- Turns the disc of a small vacuum butterfly valve through 90°; 12 a year.
- Datum: centre of the disc, plus toward the actuator.
- Disc: square hole 11.04 from −23 to 3, round hole 16 from 3 to 23.
- Body: bore 16 on the plus side up to the actuator's pad at 105; bore 11 on the minus side, out to the body's rim at −50.
- Rubber seat: grips the stem from 23 to 40 on both sides of the disc and keeps the air out; hole 15.5 on the plus side, 10.5 on the minus side.
- Actuator: square socket 11.04, from 105 to 124.
- The valve needs 20 N·m, but the actuator can give 40 if the disc jams.
- Must slide in from the actuator's side once disc and rubber seat are in place. Oil vapour and damp air.

It goes in from one side, so it may only get thinner toward the far end. The shank is 15.95 up to 105, then comes a square of 10.94 for the actuator, 18 long. Just before the disc's centre it steps down to a second square of 10.94, from 3.5 to −20, which drives the disc without a pin through the seal. A 10.9 round pilot runs on to −49 in the body's lower bore. The shoulder stops 0.5 short of the disc's step, so the stem doesn't wedge it.

Torque at a jam decides the steel: 40,000 / (0.208 × 10.94³) = 147 MPa of shear in the square. Soft 304 would yield at about 120, while 420 takes around 200 and still resists rust.

The stem is turned from bright bar, its shank and pilot ground for the rubber seal, and both squares milled.

Sharp edges could cut the rubber on the way in: the shank is 0.45 thicker than its hole in the seat, the pilot 0.4, and the second square's corners, 15.47 across if left whole, would clear the rubber by only 0.03. So the shoulder and the pilot's tip have a lead-in 1 long at 20° to the axis. They start at 15.22 and 10.17, which is 0.28 and 0.33 under their holes. A 0.5 chamfer brings the square's corners to 14.78 across, 0.72 under the hole and within the shoulder's small end. The actuator's square gets the same chamfer. It costs no strength that counts, as a square's corners carry almost no shear.

The model, in CadQuery:

```python
"""Holding stem."""

import math
import cadquery as cq

PORT_D = 508
DUCT_D = 324
DUCT_T = 5
ASA = {
    2: (152, 120.7, 4, 18, 14, 60.3, 4, 70),
    4: (229, 190.5, 8, 18, 20, 114.3, 6, 150),
    5: (254, 215.9, 8, 18, 22, 140, 6, 150),
    6: (279, 241.3, 8, 22, 22, 168, 7, 185),
    8: (343, 298.5, 8, 22, 24, 219, 8, 240),
    12: (483, 431.8, 12, 22, 24, DUCT_D, DUCT_T, 360),
    20: (698.5, 635, 20, 26, 32, PORT_D, 8, 560),
}

BUTTERFLIES = {6: 210, 4: 185, 2: 105}  # neck
STEMS = {6: (20, 14), 4: (16, 11), 2: (16, 11)}  # diameter, and the square of ISO 5211
SHANK_PLAY, SQUARE_PLAY, PILOT_PLAY = 0.05, 0.06, 0.1  # taken off the stem
DISC_WALL = 3
LEAD_IN, LEAD_ANGLE, CORNER_BREAK = 1, 20, 0.5  # they spare the rubber seat as the stem slides in


def clear_bore(size):
    return ASA[size][5] - 2 * ASA[size][6]


def seat_d(size):
    return round(ASA[size][5] + 20)


def disc_hub(size):
    """How far the disc's two flats lie from its middle; each is as wide as the disc is thick."""
    return math.floor(math.sqrt((clear_bore(size) / 2) ** 2 - (STEMS[size][0] / 2 + DISC_WALL) ** 2))


def disc_square(size):
    """From where to where along the stem a second square drives the disc; beyond it the stem is a thinner pilot."""
    return -disc_hub(size), 2 * STEMS[size][1] + 4 - disc_hub(size)


def round_length(diameter, x0, x1):
    """A round length of the stem, with a lead-in at x0, the end that goes in first."""
    r = diameter / 2
    small = r - LEAD_IN * math.tan(math.radians(LEAD_ANGLE))
    profile = [(x0, 0), (x0, small), (x0 + LEAD_IN, r), (x1, r), (x1, 0)]
    return cq.Workplane("XY").polyline(profile).close().revolve(360, (0, 0, 0), (1, 0, 0))


size = 2

neck, (d, square), (start, end) = BUTTERFLIES[size], STEMS[size], disc_square(size)
tip = -seat_d(size) / 2 - 9
shoulder = end + 0.5

pilot = round_length(square - PILOT_PLAY, tip, shoulder)
shank = round_length(d - SHANK_PLAY, shoulder, neck)
squares = (
    cq.Workplane("YZ", origin=(start + 3, 0, 0))
    .rect(square - SQUARE_PLAY, square - SQUARE_PLAY)
    .extrude(neck + 18 - (start + 3))
    .edges("|X")
    .chamfer(CORNER_BREAK)
)

result = pilot.union(shank).union(squares)
```
